Each drone motor runs in a flameproof pod at an arm's end. Design the pod's lower shell. Heights are from its underside; angles are from the direction away from the arm.

1. Arm: spigot 20.95, axis at height 26, shoulder 39.6 across at 56.5 from the pod's axis; inside, an M20 lock nut, 26 across flats, bears at 49.5. Dowel 3 mm, 14.5 to one side.
2. Cover at 64: spigot 101.92 x 13.5, sixteen M3 on a 113 circle, face seal 105 x 1.5.
3. Motor base at 31: pilot 89.96, flange 101.4, three M3 at radius 48, at 0 and ±105 degrees. It brings 98 N upward and some 65 W of heat.
4. Controller board, 88 across, at 10.2: three M3 at radius 40.5, same angles. A 26 x 20 heat block is bonded to the floor, its middle 18 from the axis away from the arm and 21 to one side.
5. Explosion 8 bar, proof 12. Outdoor use, low mass.
6. 720 a year.

Everything here hangs on an 8 bar shell that must also be light and carry heat, so the cup is 7075, turned from bar to 120 mm across.

The floor is 3 mm. As a clamped plate it sees 0.75 x 0.8 x 57.5² / 3² = 220 MPa, and 330 at proof. A 2 mm floor would see about 740 at proof, and yield.

The side wall is only 2.5 mm, because the mill hollows the cup out under its rim and under the motor's shelf. The hollows' corners have 20 mm radii. The rim stays 9 mm thick for the cover's flame path, seal groove and blind M3 threads. The shelf is 4 mm thick; it seats the motor base and leads its heat to the wall.

At the arm, shelf and ledge are cut away for nut and wires, and the wall is left 7 mm thick between two flats.

The part in build123d (millimetres):

```python
"""Pod cup."""

import math
from functools import cache
from build123d import *

ARM_Z = 682
LEAD_IN = 0.5
FINE_LEAD_IN = 0.3
PITCH = {3: 0.5, 4: 0.7, 5: 0.8, 6: 1.0}
GLANDS = {1.5: (2, 1.15), 2: (2.7, 1.5)}  # width and depth of a face seal's groove, by its cord
DOWEL_HOLE = 3.1
DOWEL_DEPTH = 4
POD_DOWEL_R = 14.5
POD_Z = 656
POD_R = 60
CUP_H = 64
POD_AXIS = ARM_Z - POD_Z
POD_FACE = 56.5
POD_PORT_D = 40
POD_BORE = 21
POD_PORT_SEAT = 49.5
CUP_FLOOR, CUP_WALL, SHELF_T = 3, 2.5, 4  # the shelf seats the motor base, and takes its heat to the wall
CUP_BORE_R, CUP_STEP_Z, PILOT_R, WELL_R, LEDGE_Z = 51, 48, 45, 36, 10.2
HOLLOW_D = 40  # hollows under the cup's rim and shelf
HOLLOW_AT = POD_R - CUP_WALL - HOLLOW_D / 2
FLOOR_HOLLOWS = [(-69, -36), (36, 69)]  # between the controller's ledges
LUG_ANGLES, BASE_SCREW_R, ESC_SCREW_R, ESC_DEPTH = (0, 105, -105), 48, 40.5, 5.2
COVER_SCREWS, COVER_SCREW_R, COVER_SCREW_START, COVER_DEPTH = 16, 56.5, 11.25, 7
COVER_SPIGOT_H = 13.5
CUP_RING_Z = CUP_H - COVER_SPIGOT_H
POD_RING = (105, 1.5)  # face seal outside the flame path
BASE_Z = 31
UP, DOWN = (Align.CENTER, Align.CENTER, Align.MIN), (Align.CENTER, Align.CENTER, Align.MAX)


def polar(r, angle):
    return r * math.cos(math.radians(angle)), r * math.sin(math.radians(angle))


def ring(r, count, start=0):
    return [polar(r, start + 360 / count * k) for k in range(count)]


def section(points, plane=Plane.XZ):
    """A closed outline; a third number rounds that corner."""
    with BuildSketch(plane) as sketch:
        Polygon(*[p[:2] for p in points], align=None)
        for u, v, *radius in points:
            if radius:
                fillet(sketch.vertices().sort_by_distance((u, v, 0))[0], radius[0])
    return sketch.sketch


def arc_slots(r, width, arcs, z=0):
    with BuildSketch(Plane.XY.offset(z)) as sketch:
        for start, end in arcs:
            SlotArc(Edge.make_circle(r, start_angle=start, end_angle=end), width)
    return sketch.sketch


def gland_radii(o_ring):
    bore, cord = o_ring
    return [(bore + cord + side * GLANDS[cord][0]) / 2 for side in (-1, 1)]


def gland(o_ring, face):
    """A face seal's groove, sunk into a plane."""
    inner, outer = gland_radii(o_ring)
    with BuildSketch(face) as sketch:
        Circle(outer)
        Circle(inner, mode=Mode.SUBTRACT)
    extrude(sketch.sketch, -GLANDS[o_ring[1]][1], mode=Mode.SUBTRACT)


def drilled(d, depth):
    Cylinder(d / 2, depth, align=DOWN, mode=Mode.SUBTRACT)


def led_in(d, depth, size=LEAD_IN):
    drilled(d, depth)
    Cone(d / 2, d / 2 + size, size, align=DOWN, mode=Mode.SUBTRACT)


def arm_port(face_d, bore, wall, dowel_r):
    """Spot face, flame-path bore and dowel hole; the dowel lies toward +y."""
    Cylinder(face_d / 2, 6, align=UP, mode=Mode.SUBTRACT)
    led_in(bore, wall + 1)
    with Locations((0, dowel_r)):
        drilled(DOWEL_HOLE, DOWEL_DEPTH)


def core_depth(d, depth):
    return depth + 1.6 * PITCH[d]


def tapped(d, depth):
    drilled(d, depth)
    drilled(d - PITCH[d], core_depth(d, depth))


def on_top(points, z):
    return Locations(*[Pos(x, y, z) for x, y in points])


CUP_OUTSIDE = [(0, 0), (POD_R, 0, 1.5), (POD_R, CUP_H - 0.3), (POD_R - 0.3, CUP_H)]
CUP_INSIDE = [(CUP_BORE_R + FINE_LEAD_IN, CUP_H), (CUP_BORE_R, CUP_H - FINE_LEAD_IN), (CUP_BORE_R, CUP_STEP_Z), (PILOT_R, CUP_STEP_Z), (PILOT_R, LEDGE_Z), (WELL_R, LEDGE_Z), (WELL_R, CUP_FLOOR), (0, CUP_FLOOR)]
COVER_HOLES = ring(COVER_SCREW_R, COVER_SCREWS, COVER_SCREW_START)
BASE_HOLES, ESC_HOLES = [polar(BASE_SCREW_R, a) for a in LUG_ANGLES], [polar(ESC_SCREW_R, a) for a in LUG_ANGLES]
SHELF_Z, CHORD_X = BASE_Z - SHELF_T, HOLLOW_D / 2 - POD_PORT_SEAT
CHORD_ANGLE = math.degrees(math.acos(CHORD_X / HOLLOW_AT))  # where the round hollow meets the lock nut's flat seat


@cache
def round_hollow():
    with BuildSketch() as sketch:
        Circle(POD_R - CUP_WALL)
        with Locations((-POD_PORT_SEAT, 0)):
            Rectangle(POD_R, 2 * POD_R, align=(Align.MAX, Align.CENTER), mode=Mode.SUBTRACT)
        fillet([corner for corner in sketch.vertices() if corner.X < 0], HOLLOW_D / 2)
    return sketch.sketch


def spokes(angles):
    with Locations(*[Rot(0, 0, angle) * Pos(HOLLOW_AT / 2, 0) for angle in angles]):
        Rectangle(HOLLOW_AT, HOLLOW_D)


@cache
def port_hollow():
    with BuildSketch() as sketch:
        with Locations((CHORD_X, 0)):
            SlotCenterToCenter(2 * polar(HOLLOW_AT, CHORD_ANGLE)[1], HOLLOW_D, rotation=90)
        spokes((CHORD_ANGLE, -CHORD_ANGLE))
    return sketch.sketch


@cache
def floor_hollows():
    with BuildSketch() as sketch:
        add(arc_slots(HOLLOW_AT, HOLLOW_D, FLOOR_HOLLOWS))
        spokes([end for arc in FLOOR_HOLLOWS for end in arc])
    return sketch.sketch


@cache
def make_pod_cup():
    with BuildPart() as cup:
        revolve(section(CUP_OUTSIDE + CUP_INSIDE), Axis.Z)
        for hollow, low, high in ((round_hollow(), BASE_Z, CUP_RING_Z), (round_hollow(), LEDGE_Z, SHELF_Z), (port_hollow(), CUP_FLOOR, BASE_Z), (floor_hollows(), CUP_FLOOR, LEDGE_Z)):
            extrude(hollow.moved(Pos(0, 0, low)), high - low, dir=(0, 0, 1), mode=Mode.SUBTRACT)
        with Locations(Pos(-POD_FACE, 0, POD_AXIS) * Rot(0, -90, 0)):
            arm_port(POD_PORT_D, POD_BORE, POD_FACE - POD_PORT_SEAT, POD_DOWEL_R)
        gland(POD_RING, Plane.XY.offset(CUP_H))
        with on_top(COVER_HOLES, CUP_H):
            tapped(3, COVER_DEPTH)
        with on_top(BASE_HOLES, BASE_Z):
            drilled(3, SHELF_T)
        with on_top(ESC_HOLES, LEDGE_Z):
            tapped(3, ESC_DEPTH)
    return cup.part


result = make_pod_cup()
```
